This is the rear half of the housing round a small robot's right upper arm; a front half meets it in the plane y 14. Datum: the shoulder roll axis, along y (forward), x outboard, z up. The roll servo fills x ±16, y ±16, z 11.5 to -38.5, with M2 threads in its rear face at x ±13.5, z -8, and lead sockets there at x ±5.1, z -20, of which the inner one is wired. The elbow servo's axis runs along x at y 21.5, z -71; its case fills x ±16, y 33 to -17, z -55 to -87, with lead sockets 20 behind its axis on the inner face and a 22 mm horn on the outer one, standing out to x 20.5. Brackets and screw heads reach 17.7 from the middle. A yoke cheek swings 150° behind the shoulder, its inner face at y -20.5, and a coil of wire of 19 mm radius works between it and the servo's crown at y -17.5. A similar coil, of 16.5 mm radius, lies inboard of the elbow. It must survive falls; 25 a year.

The shell has to go on over wired servos, so it slides on from behind and is held by two screws into the roll servo. Its stepped, hollow form with a round shoulder suits sintered PA12, which needs no mould for 25 a year.

Inner walls are 17.8 mm from the middle and 1.5 mm thick. Behind the shoulder there is no room for both wall and coil. The wall is therefore cut away there within 19 mm of the axis, and over the whole face above z -4. Two lugs, 1.5 mm thick, stand in from the side walls and take the screws, with their seats sunk to 1 mm. The inner side is opened in the same way round the elbow coil.

A saddle inside clamps the wires on a corner of the roll servo, so that only the coil moves. Over the elbow's socket the wall is thinned to 0.8 mm for the wires that leave it, and likewise outboard of the roll servo's head, where the clamped wires pass. Raised ovals 1.5 mm high stiffen the flat sides, and a raised pad covers the round of the shoulder.

The model, in CadQuery:

```python
"""Right upper arm shell."""

import math
import cadquery as cq

SHEET = 1.5  # 5052 sheet of yokes and frames; bends have an inside radius of one thickness
WALL = 1.5  # shells
EDGE = 2.5  # blend on the edges of limb shells
GAP = 0.3  # between a shell and what it hides
SLIP = 0.05  # each side of a servo that goes in between two faces
M2_CLEAR = 2.4
M2_SINK = 4.6
LEAD_WAY = 1.8  # between a servo and the shell, where wires pass side by side
CASE = 16.0
HEAD = 11.5
HEAD_CUT = 7.0
CROWN = 10.0
CROWN_TOP = 17.5
ROW = 13.5
PITCH = 8.0
SOCKET = (5.1, -20.0)
TAP_WAY = [(2.6, -20, 3), (8, -20, 3), (14.4, -17.2, 2.8), (14.4, -14.8, 2.8)]  # window in a shell from a socket to the edge of the flange; it lets air in too
HORN_D = 22.0
HORN_FACE = 20.5
GRIP = CASE + SLIP  # inner face of a bracket or pad on the flanges
ROOM = CROWN_TOP + GRIP - CASE + 0.25  # inner face of a shell
SKIN = ROOM + WALL
CHEEK = HORN_FACE + SHEET
HORN_WAY = HORN_D + 1  # opening in a shell
PAD_H, PAD_FLANK = 1.5, 4.0  # raised panels with sloping flanks
COIL_R = 19.0
COIL_FLOOR = GRIP + WALL
COIL_SEAT = GRIP + 1.0
SADDLE_W, SADDLE_AT, SLEEVE = 8.0, (8.0, 13.0), 0.3  # its width; from the servo's middle; what is left of the braided sleeve under it
ARM_LOOM_D = 1.1
TAP_WALL = 0.8  # left of a shell over a socket that has no window
ELBOW_Y = 21.5
ELBOW_DOWN = 71.0
ARM_FAN = [(-22, -4), (22, -4), (22, 22), (-22, 22)]  # where the leads swing past the rear of the shoulder
ELBOW_COIL_R = 16.5  # on the inner side
ELBOW_TAB = (-6.5, 1.5, -51.5)
ARM_END = -ELBOW_DOWN - ROOM
ARM_NOSE, ARM_BROW = ELBOW_Y + HEAD + LEAD_WAY + WALL, CASE + LEAD_WAY + WALL - ELBOW_DOWN
ARM_SIDE = [(3 - SKIN, 10, 3), (-SKIN - 30, -23, -30), (-18.7, -48, 3), (-21.8, -55.5, -3), (-15.8, ARM_END + 3, 3),
            (ARM_NOSE - 9, ARM_END + 9, 9), (ARM_NOSE - 9, ARM_BROW - 9, 9), (SKIN + 2, ARM_BROW + 2, -2), (SKIN - 3, 10, 3)]
ARM_SEAM, ARM_OVAL, ARM_OVAL_Z = 14.0, (47.0, 23.0), -35.0
ARM_CAP_PAD, ARM_CAP_ANGLE = (27.0, 27.0), 35.0  # on the round of the shoulder; it turns with the arm, so that the arm can rise
SIDE, BACK = cq.Plane.named("YZ"), cq.Plane.named("XZ")  # sketches in (y, z) and (x, z); BACK looks toward -y
BOTH = (-1, 1)


def polar(r, angle, at=(0, 0)):
    return (at[0] + r * math.cos(math.radians(angle)), at[1] + r * math.sin(math.radians(angle)))


def outline(plane, offset, arcs, inset=0.0):
    """A closed wire of arcs joined by their common tangents."""
    arcs = [(u, v, r - inset) for u, v, r in arcs]
    following = arcs[1:] + arcs[:1]
    normals = [math.atan2(d - b, c - a) - math.acos((r - s) / math.hypot(c - a, d - b))
               for (a, b, r), (c, d, s) in zip(arcs, following)]

    def on(arc, angle):
        return (arc[0] + arc[2] * math.cos(angle), arc[1] + arc[2] * math.sin(angle))

    wire = cq.Workplane(plane).workplane(offset=offset).moveTo(*on(arcs[0], normals[-1]))
    for k, arc in enumerate(arcs):
        start, end, way = normals[k - 1], normals[k], math.copysign(1, arc[2])
        middle = start + way * (way * (end - start) % math.tau) / 2
        wire = wire.threePointArc(on(arc, middle), on(arc, end)).lineTo(*on(following[k], end))
    return wire.close()


def panel(u0, u1, v0, v1, r):
    """The arcs of a rectangle with round corners."""
    return [(u0 + r, v0 + r, r), (u1 - r, v0 + r, r), (u1 - r, v1 - r, r), (u0 + r, v1 - r, r)]


def oval(length, width, v):
    return [(0, v + s * (length - width) / 2, width / 2) for s in BOTH]


def plate(plane, arcs, start, end, inset=0.0):
    """Extrudes an outline between two distances from its plane."""
    return outline(plane, start, arcs, inset).extrude(end - start)


def block(x, y, z):
    """A box between two values of each coordinate."""
    return (
        cq.Workplane("XY")
        .box(x[1] - x[0], y[1] - y[0], z[1] - z[0], centered=False)
        .translate((x[0], y[0], z[0]))
    )


def pins(plane, spots, d, start, end):
    """Round bosses at spots of a plane, between two distances from it."""
    return cq.Workplane(plane).workplane(offset=start).pushPoints(spots).circle(d / 2).extrude(end - start)


def raised(plane, arcs, start, end, flank=PAD_FLANK):
    """A raised panel with sloping flanks, between two distances from the plane."""
    wires = [outline(plane, start, arcs).val(), outline(plane, end, arcs, flank).val()]
    return cq.Workplane(obj=cq.Solid.makeLoft(wires, True))


def arm_body(inset):
    """The skin of the arm or, with an inset, its room."""
    half, blend = SKIN - inset, max(EDGE - inset, 0.9)
    limb = (
        plate(SIDE, ARM_SIDE, -half, half, inset)
        .faces("<X or >X").edges().fillet(blend)
        .cut(block((-30, 30), (-30, 30), (0, 30)))
    )
    shoulder = (
        cq.Workplane("XY")
        .moveTo(0, -half)
        .lineTo(half - blend, -half)
        .tangentArcPoint((blend, blend))
        .lineTo(half, half - blend)
        .tangentArcPoint((-blend, blend))
        .lineTo(0, half)
        .close()
        .revolve(180, (0, 0, 0), (0, -1, 0))
    )
    return limb.union(shoulder)


def saddle():
    """Taken from a shell's room, so that it stands over that corner of the servo's head and clamps a lead there."""
    corner = cq.Plane((CASE - HEAD_CUT / 2, 0, HEAD - HEAD_CUT / 2), xDir=(1, 0, 1), normal=(0, -1, 0))
    under = ARM_LOOM_D + SLEEVE
    return (
        cq.Workplane(corner)
        .workplane(offset=SADDLE_AT[0])
        .moveTo((under + SADDLE_W) / 2, 0)
        .rect(SADDLE_W - under, SADDLE_W)
        .extrude(SADDLE_AT[1] - SADDLE_AT[0])
    )


def arm_skin():
    """The right one, up to its seam."""
    screws = [(-ROW, -PITCH), (ROW, -PITCH)]
    elbow = [(ELBOW_Y, -ELBOW_DOWN)]
    skin = (
        arm_body(0)
        .cut(arm_body(WALL).cut(saddle()))
        .cut(block((-30, 30), (ARM_SEAM, 50), (-100, 30)))
        .cut(pins(BACK, [(0, 0)], HORN_WAY, -SKIN, SKIN))
        .cut(pins(SIDE, elbow, HORN_WAY, -SKIN, SKIN))
    )
    for s in BOTH:
        u0, u1 = sorted((s * (CROWN + GAP), s * (ROOM + GAP)))
        skin = skin.union(plate(BACK, panel(u0, u1, -PITCH - 3.2, 3.2 - PITCH, 0.5), GRIP, ROOM + GAP))
    skin = skin.cut(pins(BACK, screws, M2_CLEAR, -SKIN, SKIN))

    # room for the coils and the fan in which the laced end swings, with the screws sunk there
    fan = cq.Workplane(BACK).workplane(offset=COIL_FLOOR).polyline(ARM_FAN).close().extrude(CHEEK - COIL_FLOOR)
    return (
        skin
        .cut(pins(BACK, [(0, 0)], 2 * COIL_R, COIL_FLOOR, CHEEK))
        .cut(fan)
        .cut(pins(BACK, screws, M2_SINK, COIL_SEAT, CHEEK))
        .cut(pins(SIDE, elbow, 2 * ELBOW_COIL_R, -COIL_FLOOR, -CHEEK))
    )


def make_upper_arm_shell():
    """The right one."""
    angle = math.radians(ARM_CAP_ANGLE)
    lean = cq.Plane((0, 0, 0), xDir=(0, 1, 0), normal=(math.sin(angle), 0, math.cos(angle)))
    arcs = panel(-ARM_CAP_PAD[0] / 2, ARM_CAP_PAD[0] / 2, -ARM_CAP_PAD[1] / 2, ARM_CAP_PAD[1] / 2, 5)
    pad = (
        raised(lean, arcs, 14, SKIN + 3)
        .intersect(pins(BACK, [(0, 0)], 2 * (SKIN + PAD_H), -SKIN, SKIN))
        .cut(pins(BACK, [(0, 0)], 2 * SKIN - WALL, -SKIN, SKIN))
    )
    shell = arm_skin().union(pad)
    for s in BOTH:
        shell = shell.union(raised(SIDE, oval(*ARM_OVAL, ARM_OVAL_Z), s * SKIN, s * (SKIN + PAD_H)))

    # the leads pass the servo's corner here
    leads = (
        cq.Workplane(BACK)
        .workplane(offset=-SADDLE_AT[0])
        .polyline([(0, 0), *(polar(ROOM + 0.7, a) for a in (-4, 6, 16, 26))])
        .close()
        .extrude(2 * SADDLE_AT[0])
    )
    # the window over one socket of the shoulder's servo
    socket = cq.Plane((0, 0, 0), xDir=(-1, 0, 0), normal=(0, 1, 0))
    window = plate(socket, TAP_WAY, -CASE, -CHEEK)
    # over the elbow's socket and tap
    recess = plate(SIDE, panel(ELBOW_TAB[0], ELBOW_Y + SOCKET[1] + 3, 1 - ELBOW_DOWN, ELBOW_TAB[2], 2), -CASE, TAP_WALL - SKIN)
    return shell.cut(leads).cut(window).cut(recess)


result = make_upper_arm_shell()
```
